Steering knuckle for the front wheel of a toy car. It turns 22 degrees either way and carries the wheel's pin. Datum: the crossing of the upright steering axis and the wheel axis, in mm.
- Held between a boss with its top at -4.75 and a cover with its underside at +4.8. Both have 2.72 holes on the steering axis, and the cover is 2 thick.
- Wheel pin: 3.2 across, turning with the wheel. Its head, 4.8 across, faces outward from 4.1 inboard, and the wheel's hub begins 6.5 outboard.
- Tie bar: an upright peg of 2.75, 12 behind the steering axis. The bar's top is at -1.2 and the peg reaches +2.
- Loads: 12.5 N upward at the tyre, 11.25 outboard; about 3 N at the peg.
- No lubrication in service. Boss and cover are ABS, the wheel pin is steel, and the tie bar with its peg is acetal.
- Left and right wheel, 200,000 a year in all.

Left and right would normally need two moulds. This one is the same above and below its middle plane, so turning it over makes the other hand.

The body is 9.4 mm tall in a 9.55 mm space and ends in 2.6 mm pivots, with 0.12 mm of play in their holes. The wheel load tilts it with 12.5 × 11.25 = 141 N mm. With the pivots 12 mm apart that is 12 N on each, or 9 MPa in bending.

The wheel pin runs in a cross tube 10.4 mm long, which leaves 0.2 mm of end play between head and hub. The tube is 5.6 mm outside, so about 1.1 mm of wall surrounds the bore.

The arm is 2 mm thick and clears the tie bar by 0.2 mm. Its through hole of 2.92 mm takes the peg from either face, as turning the part over requires.

It is moulded in acetal, because the steel pin turns in it dry, and its pivots turn dry in ABS. The tie bar's peg is acetal too, which is a poorer pair: dry, it wears faster and may squeak. It is accepted there because the peg turns slowly and presses with only 3 / (2.75 × 2) = 0.55 MPa.

CAD program (build123d, mm):

```python
"""Knuckle. Alike above and below, so that it serves either side."""

import math
from build123d import *

DRAFT = 1
FRONT_FACE = 46.5
HUB_END = 12.5
KINGPIN_X = 27.5
KINGPIN_D = 2.6
KNUCKLE_D = 4.4
KNUCKLE_H = 9.4
ARM_L = 12
ARM_T = 2
STUB_D = 3.2
KNUCKLE_IN = 4
PIVOT_PLAY = 0.12
TIE_PEG = 2.8
ARM_END_R = 2.7


def corners(points, by):
    """Each corner of the outline grown by so much: place, radius, and the ways in and out."""
    spots = [Vector(p[0], p[1]) for p in points]
    hand = math.copysign(1, sum(a.cross(b).Z for a, b in zip(spots, spots[1:] + spots[:1])))
    for k, p in enumerate(points):
        into, out = (spots[k] - spots[k - 1]).normalized(), (spots[(k + 1) % len(spots)] - spots[k]).normalized()
        radius = p[2] if len(p) > 2 else 0
        yield (spots[k] + (into + out).cross(Vector(0, 0, hand)) * (by / (1 + into.dot(out))),
               radius and max(radius + by * math.copysign(1, hand * into.cross(out).Z), 0.2), into, out)


def outline(points, by=0.0):
    """A closed wire through corners (x, y) or (x, y, radius), or through runs of points."""
    if isinstance(points[0], list):
        spots = [c[0] for c in corners([p for run in points for p in run[:-1]], by)]
        spots, edges = spots + spots[:1], []
        for run in points:
            edges.append(Edge.make_spline(spots[:len(run)]) if len(run) > 2 else Edge.make_line(*spots[:2]))
            spots = spots[len(run) - 1:]
        return Wire(edges)
    ends = []
    for spot, radius, into, out in corners(points, by):
        half = math.radians(into.get_angle(out)) / 2
        ends.append((spot - into * radius * math.tan(half), spot + (out - into).normalized() * radius * (1 / math.cos(half) - 1), spot + out * radius * math.tan(half)) if radius else (spot,))
    edges = []
    for here, there in zip(ends, ends[1:] + ends[:1]):
        edges += [Edge.make_three_point_arc(*here)] if len(here) > 1 else []
        edges.append(Edge.make_line(here[-1], there[0]))
    return Wire(edges)


def taper(height, draft=DRAFT):
    return abs(height) * math.tan(math.radians(draft))


def slab(points, root, tip, by=0.0, draft=DRAFT, at=Plane.XY):
    """An outline extruded from its root, narrowing toward its tip."""
    if not draft:
        return Solid.extrude(at.offset(root) * Face(outline(points, by)), at.z_dir * (tip - root))
    return Solid.make_loft([at.offset(root) * outline(points, by), at.offset(tip) * outline(points, by - taper(tip - root, draft))], ruled=True)


def post(spot, d, root, tip, draft=DRAFT, at=Plane.XY):
    """A round boss or core pin, d across at its tip."""
    base = Plane(at.from_local_coords((spot[0], spot[1], root)), at.x_dir, at.z_dir * math.copysign(1, tip - root))
    return Solid.make_cone(d / 2 + taper(tip - root, draft), d / 2, abs(tip - root), base) if draft else Solid.make_cylinder(d / 2, abs(tip - root), base)


def pin(spot, d, root, tip, at=Plane.XY):
    return post(spot, d, root, tip, 0, at)


def spun(points, at=Plane.XY):
    """A half section (r, z) turned about z."""
    return at * Solid.revolve(Plane.XZ * Face(outline(points)), 360, Axis.Z)


def stub_bore():
    return post((0, 0), STUB_D + 0.07, 60, -KNUCKLE_IN - 1, 0.3, Plane.YZ)


side_cored = True

r, peg, top = KNUCKLE_D / 2, KINGPIN_D / 2, KNUCKLE_H / 2
upper = [(r - 0.1, top), (peg, top), (peg - 0.03, top + 2.2), (peg - 0.3, top + 2.6), (0, top + 2.6)]
with BuildPart() as knuckle:
    add(spun([(a, -z) for a, z in upper[::-1]] + [(r, 0)] + upper))
    add(pin((0, 0), STUB_D + 2.4, -KNUCKLE_IN, FRONT_FACE - HUB_END - KINGPIN_X - 0.1, Plane.YZ))
    add(slab([(-r + 0.2, 0), (r - 0.2, 0), (ARM_END_R, ARM_L + ARM_END_R, ARM_END_R - 0.2), (-ARM_END_R, ARM_L + ARM_END_R, ARM_END_R - 0.2)], -ARM_T / 2, ARM_T / 2, draft=0))
    add(pin((0, ARM_L), TIE_PEG + PIVOT_PLAY, -ARM_T, ARM_T), mode=Mode.SUBTRACT)
    if side_cored:
        add(stub_bore(), mode=Mode.SUBTRACT)

result = knuckle.part
```
